- Closes the top of a glass air trap and lets collected air out.
- Glass: a precision-bore tube of 42 mm bore and 56 mm outside, with its end ground and bevelled. It must stay sealed even if the lid lifts slightly under pressure.
- Three M4 tie rods, evenly spaced on a 32.5 mm radius, pull the lid down. They come from below and should not stick out on top.
- A bought bleed valve enters from the side: M6 thread, flat-bottom hole 12 mm deep, body 10 mm across flats.
- 20 bar inside; buffers, 20% ethanol and 1 M caustic; 4 to 30 °C.
- 120 a year.

At 20 bar the lid is pushed up with 1385 mm² × 2 MPa = 2770 N, or 924 N a rod. A face seal would open as rods stretch and the lid bows. I put the O-ring on a spigot in the glass's bore instead: 41.8 mm across and 8 mm long, with a groove that squeezes a 3 mm cord by 20%.

The lid is turned from PPSU, 74 mm across. Its rim is 11 mm thick and tapped right through for the rods. With 10.5 mm of thread in use, 924 N makes about 7 MPa of shear round each. Toward the middle a low crown brings the height to 16 mm, since bending is greatest inside the glass. At the bore's edge it comes to about 6 MPa.

Air leaves by a 3 mm hole in the spigot's face, 13 mm off the axis. It meets a bore from the M6 port in the rim, which points between two rods.

CAD program (build123d, mm):

```python
"""Trap lid."""

import math
from build123d import *

PITCH = {2.5: 0.45, 3: 0.5, 4: 0.7, 5: 0.8, 6: 1, 8: 1.25, 10: 1.5}
RUN_OUT = 2.5  # pitches drilled past a blind thread
BORE = 3  # the air's way out
TRAP_D = 74
LID_RIM, TRAP_LID_H, LID_CROWN = 11, 16, (56, 48)  # a thin rim with a low crown: its diameters below and above
GLASS_BORE = 42
TRAP_SPIGOT_D, TRAP_SPIGOT, TRAP_LEAD = GLASS_BORE - 0.2, 8, 0.5  # the lid seals in the glass's bore, so it stays tight as the rods stretch
TRAP_GROOVE = (37.2, 2, 6)
TRAP_RODS = [(32.5 * math.cos(math.radians(a)), 32.5 * math.sin(math.radians(a))) for a in (90, 210, 330)]
VENT_X, VENT_THREAD, VENT_DEPTH = 13, 6, 12  # an M6 flat-bottom port in the lid's rim takes the vent valve
DOWN = (Align.CENTER, Align.CENTER, Align.MAX)
X = Vector(1, 0, 0)
Z = Vector(0, 0, 1)


def facing(origin, normal, across=None):
    """A place whose z points along the normal."""
    return Location(Plane(origin=origin, x_dir=across, z_dir=normal))


def core(d, pitch=None):
    """The tap drill."""
    return round(d - (pitch or PITCH[d]) + 0.001, 1)


def drilled(d, depth):
    Cylinder(d / 2, depth, align=DOWN, mode=Mode.SUBTRACT)


def tapped(d, depth, pitch=None, floor=None):
    drilled(d, depth)
    drilled(core(d, pitch), floor or depth + RUN_OUT * (pitch or PITCH[d]))


def half_section(points):
    """The sketch to revolve, from (radius, z) corners."""
    with BuildSketch(Plane.XZ) as section:
        Polygon(*points, align=None)
    return section.sketch


def rod(d, z0, z1, edge=0.5):
    """The outside of a plain round length with both edges broken."""
    return [(d / 2 - edge, z0), (d / 2, z0 + edge), (d / 2, z1 - edge), (d / 2 - edge, z1)]


def closed(outside, inside=None):
    """A half section from its outside and its bore, both listed with z rising."""
    return half_section(outside + (inside[::-1] if inside else [(0, outside[-1][1]), (0, outside[0][1])]))


def pierce(holes, t):
    """Round holes through sheet on z = 0, from {diameter: places}."""
    for d, places in holes.items():
        with Locations(*[(x, y, t) for x, y in places]):
            drilled(d, t)


def ring_groove(d, z0, z1, outer):
    revolve(half_section([(d / 2, z0), (outer, z0), (outer, z1), (d / 2, z1)]), Axis.Z, mode=Mode.SUBTRACT)


def capped(d, h, edge):
    return rod(d, 0, h)[:2] + rod(d, 0, h, edge)[2:]


LID_OUTSIDE = [*rod(TRAP_SPIGOT_D, -TRAP_SPIGOT, 0, TRAP_LEAD)[:2], (TRAP_SPIGOT_D / 2, 0), *capped(TRAP_D, LID_RIM, 0.8), (LID_CROWN[0] / 2, LID_RIM), (LID_CROWN[1] / 2, TRAP_LID_H)]
LID_GROOVE = (TRAP_GROOVE[0], -TRAP_GROOVE[2], -TRAP_GROOVE[1])
VENT_PORT, VENT_TAP = ((TRAP_D / 2, 0, LID_RIM / 2), X), (VENT_THREAD, VENT_DEPTH - 2, PITCH[VENT_THREAD], VENT_DEPTH)
VENT_RISE, VENT_RUN = TRAP_SPIGOT + (LID_RIM + BORE) / 2, TRAP_D / 2 - VENT_X

with BuildPart() as lid:
    revolve(closed(LID_OUTSIDE), Axis.Z)
    ring_groove(*LID_GROOVE, GLASS_BORE)
    pierce({4: TRAP_RODS}, LID_RIM)
    with Locations(facing((VENT_X, 0, -TRAP_SPIGOT), -Z)):
        drilled(BORE, VENT_RISE)
    with Locations(facing(*VENT_PORT)):
        tapped(*VENT_TAP)
        drilled(BORE, VENT_RUN)

result = lid.part
```
